Each side of a robot arm's wrist needs a cover that keeps the bearing's outer ring in its seat. One side also carries the angle sensor, and both covers should be the same: 240 a year.

Datum: the cheek's outer face, outward positive. The cheek's end is 56 mm across, with four M3 threads on a 48 mm circle, at 45°. The bearing seat is 40 mm; the ring's face lies at −2 mm, and the inner ring is about 24 mm across. An axle head, 22 mm across, turns with the inner ring and reaches +2 mm. On it a magnet holder, 10 mm across, reaches +3.5 mm.

The sensor board is 42 mm across, with 2.7 mm holes at (±14.5, 0). Its underside must lie 2.5 mm off the magnet, with an open view. Leads pass at +13 mm. Side load on the wrist: 300 N. The space is closed and dry.

The cap has to touch the outer ring, miss everything that turns, and set the sensor's distance. All three are lengths and diameters on one axis, so I turn it from 6061 bar.

A spigot 39.96 mm across enters the seat by 2 mm and bears on the ring. It is 3.5 mm wide, so its 33 mm inside stays clear of the inner ring. The recess is 4.5 mm deep and leaves 0.5 mm over the axle head.

The cap stands 6 mm off the cheek. That puts the board's underside 6 − 3.5 = 2.5 mm from the magnet, and leaves room for the leads. An 18 mm window lets the sensor see the magnet, and the holder turns freely in it.

The outside is 56 mm, as the cheek's end. Four 3.4 mm holes take the M3 screws, which share the 300 N. The 3.5 mm floor has two M2.5 threads for the board; on the other side they stay empty.

CAD program (CadQuery, mm):

```python
"""Wrist cap."""

import cadquery as cq

CLEAR = {2.5: 2.9, 3: 3.4, 4: 4.5, 5: 5.5, 6: 6.6, 8: 9}
LEAD_IN = 0.5
FIT = 0.02
BEARINGS = {"6000": (10, 26, 8, 15.1), "6002": (15, 32, 9, 20.4), "6203": (17, 40, 12, 24.4), "6204": (20, 47, 14, 28.6), "6205": (25, 52, 15, 33.6),
            "NUP204": (20, 47, 14, 29.8)}  # bore, outside, width, inner ring
WRIST = dict(bearing="6203", r=28, caps=24)
AXLE_HEAD = 4
CAP_SPIGOT, CAP_WALL, CAP_FLOOR, CAP_WINDOW_D = 2, 3.5, 3.5, 18
ENCODER_SCREWS = [(-14.5, 0), (14.5, 0)]

CAP_T = AXLE_HEAD + 0.5 + CAP_FLOOR - CAP_SPIGOT
joint = WRIST

r, spigot, recess = joint["r"], (BEARINGS[joint["bearing"]][1] - 2 * FIT) / 2, BEARINGS[joint["bearing"]][1] / 2 - CAP_WALL
part = (
    cq.Workplane("XZ")
    .polyline([(recess, -CAP_SPIGOT), (spigot - LEAD_IN, -CAP_SPIGOT), (spigot, LEAD_IN - CAP_SPIGOT), (spigot, 0), (r, 0), (r, CAP_T - LEAD_IN), (r - LEAD_IN, CAP_T),
               (CAP_WINDOW_D / 2, CAP_T), (CAP_WINDOW_D / 2, CAP_T - CAP_FLOOR), (recess, CAP_T - CAP_FLOOR)])
    .close()
    .revolve(360, (0, 0), (0, 1))
    .faces(">Z").workplane(origin=(0, 0, CAP_T))
    .polarArray(joint["caps"], 45, 360, 4)
    .hole(CLEAR[3])
    .faces(">Z").workplane(origin=(0, 0, CAP_T))
    .pushPoints(ENCODER_SCREWS)
    .hole(2.5)
)

result = part
```
